- Rear foot and end cover of a roughness tester's drive unit, which stands on the work being measured. 3,000 a year.
- Heights are from the work's surface, widths from the centre plane.
- Frame: two M2 threads, 5.5 mm deep, at ±7.8 mm and 19.5 mm up.
- Case: a tube 22.7 mm wide, from 0.8 to 26.4 mm up. It stands 0.02 mm beyond the frame and must be clamped.
- Cable socket: M9 × 0.5 with upright flats 8.2 mm apart, axis 11.5 mm up. Its thread is 7 mm long and also takes a 2 mm ring nut inside.
- Stand adapter or support feet: two M3 screws at ±8 mm, 11.5 mm up. The frame's solid end lies right behind the plate there.
- Work: flat faces, and shafts from 20 mm diameter lying lengthwise. The case must stay clear, and finished faces unmarked.
- Room: 24 mm wide, 29 mm high, in the console's bay that stores the drive unit.
- Workshop bench, oily hands.

The plate is foot, clamp and socket panel in one. I mill it from brass, which threads cleanly, and nickel-plate it against tarnish from oily hands.

At 3.5 mm thick it gives the M3 holes seven turns of thread. Their screws may reach in no further than that, or they bear on the frame and push the plate off the case. With the ring nut it uses 5.5 of the socket's 7 mm. The outline, 23 × 26.7 mm, covers the whole end of the case. Countersunk M2 screws pull it against the case and lie flush; they alone line the plate up, so both feet need checking on a flat.

Under the foot is a vee 6 mm wide with 15° flanks. A 20 mm shaft touches the flanks 2.6 mm off centre and rises 0.45 mm, so it clears the case by 0.35 mm. Shafts above 23 mm rest on the vee's blunt edges. The outline is chamfered 0.3 mm, which keeps sharp corners off the work.

The socket hole is 9.1 mm with flats 8.3 mm apart, so the socket can't turn when its nut is tightened.

CAD program (CadQuery, mm):

```python
"""Rear plate."""

import math
import cadquery as cq

SIDES = (-1, 1)


def tan(degrees):
    return math.tan(math.radians(degrees))


DRIVE_W = 23
DRIVE_H = 26.7
END_T = 3.5
CASE_R = 3
END_SCREWS, END_CLEAR, END_SINK, END_EDGE = [(side * 7.8, 19.5) for side in SIDES], 2.2, 4.5, 0.3
VEE_W, VEE_SLOPE, VEE_R = 6, 15, 7  # seats on shafts from 16 across, which then clear the case
MOUNT_HOLES, MOUNT_TAP = [(side * 8, 11.5) for side in SIDES], 3  # ISO M3, in the rear plate, for a stand adapter or support feet
SOCKET_Z = 11.5
SOCKET_D = 9
SOCKET_FLATS = 8.2


def socket_cutout():
    """The panel cut-out of a size 0 push-pull socket, whose flats keep it from turning."""
    flats = cq.Workplane("YZ", origin=(0, 0, SOCKET_Z)).rect(SOCKET_FLATS + 0.1, 2 * SOCKET_D).extrude(END_T)
    return (
        cq.Workplane("YZ", origin=(0, 0, SOCKET_Z))
        .circle((SOCKET_D + 0.1) / 2)
        .extrude(END_T)
        .intersect(flats)
        .edges("|X")
        .fillet(1.6)
    )


def end_plate():
    """An end plate with its outer face at x = 0; the vee between its feet rests on round work."""
    apex = (0, VEE_W / 2 * tan(VEE_SLOPE))
    vee = cq.Workplane("YZ").polyline([(-VEE_W / 2, 0), (VEE_W / 2, 0), apex]).close().extrude(END_T)
    return (
        cq.Workplane("YZ")
        .center(0, DRIVE_H / 2)
        .rect(DRIVE_W, DRIVE_H)
        .extrude(END_T)
        .edges("|X and >Z")
        .fillet(CASE_R + 0.3)
        .edges("|X and <Z")
        .fillet(0.8)
        .cut(vee)
        .edges(cq.selectors.NearestToPointSelector((END_T / 2, *apex)))
        .fillet(VEE_R)
        .faces("<X or >X")
        .edges()
        .chamfer(END_EDGE)
        .copyWorkplane(cq.Workplane("ZY"))
        .pushPoints([(z, y) for y, z in END_SCREWS])
        .cskHole(END_CLEAR, END_SINK, 90)
    )


result = (
    end_plate()
    .cut(socket_cutout())
    .copyWorkplane(cq.Workplane("ZY"))
    .pushPoints([(z, y) for y, z in MOUNT_HOLES])
    .hole(MOUNT_TAP)
)
```
